Between the two front arms of a drone, the rims of its 1.1 mm upper and lower skins run free for a long way round the nose and would gape, so something must draw them together about 17 mm behind the nose edge without showing from above. At that station, measured from the rim's mid-height, the upper skin's outside stands about 23 mm up on the centreline and 14 mm up at 62 mm to each side, where the lower skin lies about 20 mm down and a countersunk 2.2 x 8 mm screw enters square to it. The space below the rim between the screws must stay open; handling is the only load, and 150 are made a year.

With no screw allowed in the upper skin, the part is bonded under it and offers the lower skin something to screw into. An arch does both: a rib that follows the upper skin from side to side, and a foot at each end that reaches down to a screw.

The rib is 6 mm wide and 2.5 mm deep. It stiffens the thin skin between the screws and leaves the middle free. It lies 1.25 mm inside the skin's outer face: the wall plus 0.15 mm of glue.

Each foot carries a 6 mm boss set square to the lower skin, with a 1.7 mm pilot about 7.5 mm deep for the thread-forming screw. As the screw tightens, it pulls one skin toward the other through the foot.

Both faces are curved and the bosses lean, so I sinter it in PA12.

The part in FreeCAD (millimetres):

```python
"""Nose arch, in the drone's coordinates: x runs forward, with the nose edge at x = -37.7, and z runs up from the ground, with the rim's mid-height at z = 102.

The Y is the drone's plan, of two front arms and a tail.
"""

import FreeCAD as App
import Part
from FreeCAD import Vector
import math

HALF_SPAN = 280
SWEEP = 60
CENTRE_X = -HALF_SPAN / math.tan(math.radians(SWEEP))
RIM_Z, RIM = 102, 4  # middle and height of the band round the outline
NOSE_REACH, WAIST_REACH = 124, 104  # from the middle of the Y to the edge between two limbs
ARM_FRONT_EDGE = [(130, 65), (175, 49), (225, 39), (275, 33.5), (325, 30)]
ARM_REAR_EDGE = [(115, 62.5), (175, 47.5), (225, 39), (275, 33.5), (325, 30)]
TAIL_EDGE = [(120, 60), (200, 43.5), (290, 35.5), (380, 32), (490, 30)]
BACK_LINE = [(-46, 115), (-60, 130), (-85, 146), (-145, 160), (-200, 158), (-300, 146), (-420, 134), (-540, 124)]  # (x, z)
BELLY_LINE = [(-46, 73), (-60, 52), (-85, 36), (-135, 27), (-200, 32), (-300, 48), (-420, 69), (-540, 84)]
HUMP_WIDTH = {1: 72, -1: 68}  # where the hump of back and belly has sunk to about a quarter, on its way out into the limbs
ARM_CROWN = {1: 3.3, -1: 3.1}  # fullness of the limbs above and below the rim
EDGE_ROUND = 2.5
WALL = 1.1
BOND = 0.15
PILOT = 1.7
TAP_BOSS = 6
FLUSH_L = 8
NOSE_ARCH, ARCH_W, ARCH_T = (-55, 62), 6, 2.5  # x, and y of the screws that draw the rims together


def curve(table):
    """A fair curve through (x, value) rows; it runs straight on past its ends."""
    xs, ys = zip(*sorted(table))
    h = [b - a for a, b in zip(xs, xs[1:])]
    rate = [(b - a) / d for a, b, d in zip(ys, ys[1:], h)]
    bend = [0.0] * len(xs)
    for _ in range(40):
        for k in range(1, len(h)):
            bend[k] = (6 * (rate[k] - rate[k - 1]) - h[k - 1] * bend[k - 1] - h[k] * bend[k + 1]) / (2 * (h[k - 1] + h[k]))

    def value(x):
        k = min(max(sum(a <= x for a in xs) - 1, 0), len(h) - 1)
        t = min(max(x - xs[k], 0), h[k])
        slope, change = rate[k] - h[k] * (2 * bend[k] + bend[k + 1]) / 6, (bend[k + 1] - bend[k]) / h[k]
        return ys[k] + t * (slope + t * (bend[k] / 2 + t * change / 6)) + (x - xs[k] - t) * (slope + t * (bend[k] + t * change / 2))

    return value


def turned(a, b, angle):
    c, s = math.cos(math.radians(angle)), math.sin(math.radians(angle))
    return a * c - b * s, a * s + b * c


def edge_line(right, reach, left):
    """The edge between two limbs, as its reach from the middle of the Y over the distance along it."""
    rows = [turned(r, w, -SWEEP) for r, w in right] + [(reach, 0)] + [turned(r, -w, SWEEP) for r, w in left]
    return curve([(along, out) for out, along in rows])


FRONT_LINE = edge_line(ARM_FRONT_EDGE, NOSE_REACH, ARM_FRONT_EDGE)
WAIST_LINE = edge_line(ARM_REAR_EDGE, WAIST_REACH, TAIL_EDGE)


def margins(x, y):
    """How far a point of the plan lies inside the front, left and right edges."""
    waists = [turned(x - CENTRE_X, side * y, -2 * SWEEP) for side in (1, -1)]
    return [FRONT_LINE(y) - (x - CENTRE_X), *(WAIST_LINE(along) - reach for reach, along in waists)]


def swell(x, y):
    """Zero on the outline, and a lens across each limb."""
    a, b, c = margins(x, y)
    return math.sqrt(max(a * b * c / (a * b + b * c + c * a) + EDGE_ROUND, 0)) - math.sqrt(EDGE_ROUND)


HUMP = {side: curve([(x, (side * (z - RIM_Z) - RIM / 2) / swell(x, 0) - ARM_CROWN[side]) for x, z in line])
        for side, line in ((1, BACK_LINE), (-1, BELLY_LINE))}


def slopes(x, y, side):
    return [(skin(x + a, y + b, side) - skin(x - a, y - b, side)) / 0.02 for a, b in ((0.01, 0), (0, 0.01))]


def skin(x, y, side, depth=0.0):
    """Height of the upper (side 1) or lower (side -1) skin, or of the surface that lies depth inside it."""
    if depth:
        return skin(x, y, side) - side * depth * math.hypot(1, *slopes(x, y, side))
    t = (y / HUMP_WIDTH[side]) ** 2
    return RIM_Z + side * (RIM / 2 + swell(x, y) * (ARM_CROWN[side] + HUMP[side](x) * math.exp(-0.5 * t - 0.8 * t * t)))


def on_belly(x, y):
    """A place on the lower skin, and the direction pointing out of it."""
    return Vector(x, y, skin(x, y, -1)), Vector(*slopes(x, y, -1), -1).normalize()


def smooth(points):
    spline = Part.BSplineCurve()
    spline.interpolate(Points=points, Parameters=[float(k) for k in range(len(points))])
    return spline.toShape()


def block(x0, x1, y0, y1, z0, z1):
    return Part.makeBox(x1 - x0, y1 - y0, z1 - z0, Vector(x0, y0, z0))


def post(d, z0, z1, place):
    point, out = place
    return Part.makeCylinder(d / 2, z1 - z0, point + out * z0, out)


def slab(above, below, half, ends):
    wires = []
    for along in (ends[0], sum(ends) / 2, ends[1]):
        top, low = ([Vector(along, half * j / 10, skin(along, half * j / 10, side, depth)) for j in range(-10, 11)]
                    for side, depth in ((1, above), (-1, below)))
        wires.append(Part.Wire([smooth(top), Part.makeLine(top[-1], low[-1]), smooth(low[::-1]), Part.makeLine(low[0], top[0])]))
    return Part.makeLoft(wires, True)


x, y = NOSE_ARCH
bosses = [on_belly(x, side * y) for side in (1, -1)]

p = block(x - ARCH_W / 2, x + ARCH_W / 2, -100, 100, 0, 200)
p = p.cut(slab(WALL + BOND + ARCH_T, -3, y - 1, (x - ARCH_W, x + ARCH_W)))
p = p.cut(block(x - 9, x + 9, 1.5 - y, y - 1.5, -1, RIM_Z))
p = p.fuse([post(TAP_BOSS, -FLUSH_L - 1.8, 3, boss) for boss in bosses]).removeSplitter()
p = p.common(slab(WALL + BOND, WALL + BOND, y + 4, (x - 12, x + 5)))
p = p.cut([post(PILOT, -FLUSH_L - 0.8, 0, boss) for boss in bosses])

result = p.removeSplitter()
Part.show(result)
```
